A small face gear is screwed to a shaft flange, and its distance from the flange decides how much play it has with its pinion. This piece goes between them to set that distance, which differs from unit to unit and is found by trying the mesh. The flange's flat face is 23 mm across, and the gear's is at least as wide. The shaft's pilot through the middle is 10 mm, and four M3 screws pass on a 17 mm circle. The joint carries about 0.2 N m at worst and turns at some 100 rpm in a film of grease. Nominal room between the faces is 0.3 mm. A year's rovers use sixteen, and the fitter needs a choice of thicknesses.

The piece must hold a thickness exactly and be easy to swap, so I cut it from rolled stainless shim stock. The stock comes flat and to gauge, and nothing has to be ground. The nominal thickness is 0.3 mm, with others in steps of 0.05 mm; a shim can be lapped when the right value lies between two steps.

It covers the flange's full 23 mm, so the screws clamp the gear flat and don't bend it. The 10.6 mm bore clears the pilot by 0.3 mm all round, because the pilot centres the gear and the shim has no need to. The four 3.4 mm screw holes leave at least 1.3 mm of metal to either edge.

Laser cutting makes every thickness from the same outline, and tumbling takes off burrs, which would otherwise add to the height.

CAD program (OpenSCAD, mm):

```openscad
// Crown shim.

$fn = 96;

SHIM = 0.3;  // nominal; chosen at assembly in steps of 0.05, for the gear pair's backlash
CLEAR = 3.4;  // clearance hole, M3
WAVE_BOLTS = [8.5, 4];  // radius and count of M3 screws
CROWN_FLANGE_R = 11.5;

bore = 10.6;
outside = 2 * CROWN_FLANGE_R;

// Places children on a circle, evenly spaced.
module circle_of(r, count) {
    for (k = [0 : count - 1])
        rotate(360 * k / count)
            translate([r, 0])
                children();
}

linear_extrude(height = SHIM)
    difference() {
        circle(d = outside);
        circle(d = bore);
        circle_of(WAVE_BOLTS[0], WAVE_BOLTS[1])
            circle(d = CLEAR);
    }
```
